- Job: the thumb-opened quarter of a gold-look keyring, completing a round 4.4 mm section, 32.5 mm outside. 20,000 a year.
- Datum: ring centre, X right, Y up, in mm.
- Hinge: 1.33 pin at (11.66, −8.95), between cheeks of radius 2.3. The slot is 1.75 wide at its root, 1.45 from the pin's centre, with a 1.0 slit on the ring's inner side.
- Swing: 45° inward, onto body shoulders at 165° from the pin.
- Return: a sprung 2 mm ball, centre 2.45 from the pin along 212.5°, offset 0.35 inward. It pushes with 6 to 11 N and can retreat 1.2.
- Shut: meets a nose with a 1.8 step through (8.7, 10.4) at −35°, leads at 12° (inner) and −4° (outer), and a V rib 2.4 wide, up to 1.1 high. Along both leads the nose stands 0.2 clear of these lines, so that the V stops the gate.
- Thumb: 30 N anywhere, fully open. Must shut from every angle.
- Sweat and rain.

Shutting from every angle rules out a plain lever, whose leverage on the ball changes as it turns. The heel is a cam instead, with 1.55 mm of leverage throughout; over 45° it drives the ball 1.55 × 0.785 = 1.2 mm, just what is allowed.

Such a shape is cheap only when moulded, so the gate is die cast in zinc, polished and gold plated. The tongue lies in the parting plane and a slide forms the V seat. The pin's 1.4 mm hole is drilled.

The tongue is 1.6 mm thick, for 0.15 mm of play, and the heel 0.7 mm, to run in the slit. Shut, the ball clears the tongue's round boss by 0.2 mm, so it bears on the heel alone.

Two flat shoulders beside the heel start at 120° and land on the body's at 165°. A thumb at the tip gives 30 × 20 / 2.5 = 240 N there. The V seat centres the tip, which hinge play would let wander.

The part in OpenSCAD (millimetres):

```openscad
// Gate. The rest of the ring, with a V seat at its tip and a tongue whose heel drives the ball back.

$fn = 96;
eps = 0.01;

RING_OD = 32.5;
SECTION = 4.4;
RING_R = (RING_OD - SECTION) / 2;
DRAFT = 2;
NOSE_AT = [8.7, 10.4];
STEP_L = 1.8;
STEP_ANGLE = -35;
STEP_R = 1.5;
INNER_LEAD = 12;
OUTER_LEAD = -4;
LEAD_L = 7;
VEE_W = 2.4;  // a V across the step centres the gate and is its shut stop
VEE_DEPTH = 1.1;
VEE_FLOOR = 7;  // its floor slopes as the gate's tip moves
PIVOT_R = 14.7;
PIVOT_ANGLE = -37.5;
CHEEK_R = 2.3;
HINGE_PLAY = 0.1;
SWING = 45;
TONGUE_T = 1.6;
BOSS_R = 1.25;
PIVOT_HOLE = 1.4;  // in tongue and cheeks
HEEL_T = 0.7;  // a cam with the same leverage through the whole swing
HEEL_ARM = 1.55;
BORE_OFFSET = 0.35;
BORE_TILT = 20;
BALL_D = 2;  // the pusher, and its centre from the pivot when shut
BALL_DROP = 2.45;

function polar(length, angle) = length * [cos(angle), sin(angle)];

PIVOT = polar(PIVOT_R, PIVOT_ANGLE);
HINGE_ANGLE = PIVOT_ANGLE - BORE_TILT;
STOP_ANGLE = 180 + BORE_TILT + SWING / 2;  // of the body's shoulder

drilled = true;

module hinge() {
    translate(PIVOT) rotate(HINGE_ANGLE) children();
}

// The arc that rounds a corner where the outline turns from one heading to another.
function rounded(corner, from, to, r, steps = 16) =
    let (side = sign(to - from) * r,
         centre = corner + polar(side / cos((to - from) / 2), (from + to) / 2 + 90))
    [for (i = [0 : steps]) centre - polar(side, from + (to - from) * i / steps + 90)];

// The outline that parts the gate from the body: the step at the nose, and a line through the pivot.
function gate_window() =
    let (crest = NOSE_AT - polar(STEP_L / 2, STEP_ANGLE),
         foot = NOSE_AT + polar(STEP_L / 2, STEP_ANGLE))
    concat(
        [
            PIVOT - polar(SECTION, HINGE_ANGLE),
            PIVOT + polar(SECTION, HINGE_ANGLE),
            [RING_OD, 0],
            foot + polar(LEAD_L, OUTER_LEAD)
        ],
        rounded(foot, 180 + OUTER_LEAD, 180 + STEP_ANGLE, STEP_R),
        rounded(crest, 180 + STEP_ANGLE, 180 + INNER_LEAD, STEP_R),
        [crest - polar(LEAD_L, INNER_LEAD)]
    );

// A counterclockwise outline with every edge moved inwards by d.
function inset(outline, d) =
    let (n = len(outline))
    [for (i = [0 : n - 1])
        let (before = outline[i] - outline[(i + n - 1) % n],
             after = outline[(i + 1) % n] - outline[i],
             a = before / norm(before),
             b = after / norm(after))
        outline[i] + d * [-a.y - b.y, a.x + b.x] / (1 + a * b)];

// An outline extruded by h both ways from z = 0, narrowing with the draft.
module drafted(outline, h) {
    n = len(outline);
    narrow = inset(outline, h * tan(DRAFT));
    polyhedron(
        points = concat(
            [for (p = narrow) [p.x, p.y, -h]],
            [for (p = outline) [p.x, p.y, 0]],
            [for (p = narrow) [p.x, p.y, h]]
        ),
        faces = concat(
            [[for (i = [0 : n - 1]) i]],
            [for (k = [0, n], i = [0 : n - 1])
                let (j = (i + 1) % n) [k + i, k + n + i, k + n + j, k + j]],
            [[for (i = [n - 1 : -1 : 0]) 2 * n + i]]
        )
    );
}

// Room for the body's cheeks, widening with the draft.
module cheek_room() {
    r = CHEEK_R + HINGE_PLAY;
    h = SECTION + eps;
    wide = r + h * tan(DRAFT);
    hinge()
        rotate_extrude()
            polygon([[0, -h], [wide, -h], [r, 0], [wide, h], [0, h]]);
}

// A rib on the body's step, and its seat in the gate's.
module nose_vee() {
    foot = NOSE_AT + polar(STEP_L / 2, STEP_ANGLE);
    intersection() {
        translate(NOSE_AT)
            rotate(STEP_ANGLE)
                rotate([90, 0, 90])
                    linear_extrude(3 * STEP_L, center = true)
                        polygon([[-VEE_DEPTH, 0], [VEE_DEPTH, -VEE_W], [VEE_DEPTH, VEE_W]]);
        // above the floor
        translate(foot)
            rotate(VEE_FLOOR)
                translate([-2 * SECTION, 0, -2 * SECTION])
                    cube([4 * SECTION, 2 * SECTION, 4 * SECTION]);
    }
}

// A wedge on the pivot's inner side, between the flat shoulders of gate and body that meet as the open stop.
module swing_room() {
    hinge()
        linear_extrude(2 * (SECTION + eps), center = true)
            polygon([[0, 0], polar(SECTION, STOP_ANGLE - SWING), polar(SECTION, STOP_ANGLE)]);
}

// Where the heel touches the ball when the gate is so many degrees open.
function heel_point(opening) =
    let (ball = [-BORE_OFFSET, -BALL_DROP - HEEL_ARM * opening * PI / 180],
         thrust = [-HEEL_ARM, 0] - ball,
         touch = ball + thrust / norm(thrust) * BALL_D / 2)
    polar(touch.x, -opening) + polar(touch.y, 90 - opening);

module tongue() {
    root = polar(BOSS_R, BORE_TILT - 90);
    hinge()
        linear_extrude(TONGUE_T, center = true)
            polygon([
                [0, 0], root, root + polar(SECTION, BORE_TILT),
                [0, SECTION], [-SECTION, SECTION], [-SECTION, 0]
            ]);
}

module boss() {
    hinge() cylinder(r = BOSS_R, h = TONGUE_T, center = true);
}

module heel() {
    hinge()
        linear_extrude(HEEL_T, center = true)
            polygon(concat(
                [for (opening = [-15 : SWING + 15]) heel_point(opening)],
                [[-SECTION, BOSS_R], [0, 0]]
            ));
}

module ring() {
    rotate_extrude($fn = 192)
        translate([RING_R, 0])
            circle(d = SECTION, $fn = 96);
}

module gate() {
    difference() {
        intersection() {
            union() {
                difference() {
                    union() {
                        difference() {
                            drafted(gate_window(), SECTION);
                            cheek_room();
                        }
                        tongue();
                    }
                    swing_room();
                }
                boss();
                heel();
            }
            ring();
        }
        nose_vee();
        if (drilled)
            hinge() cylinder(d = PIVOT_HOLE, h = 2 * SECTION, center = true);
    }
}

gate();
```
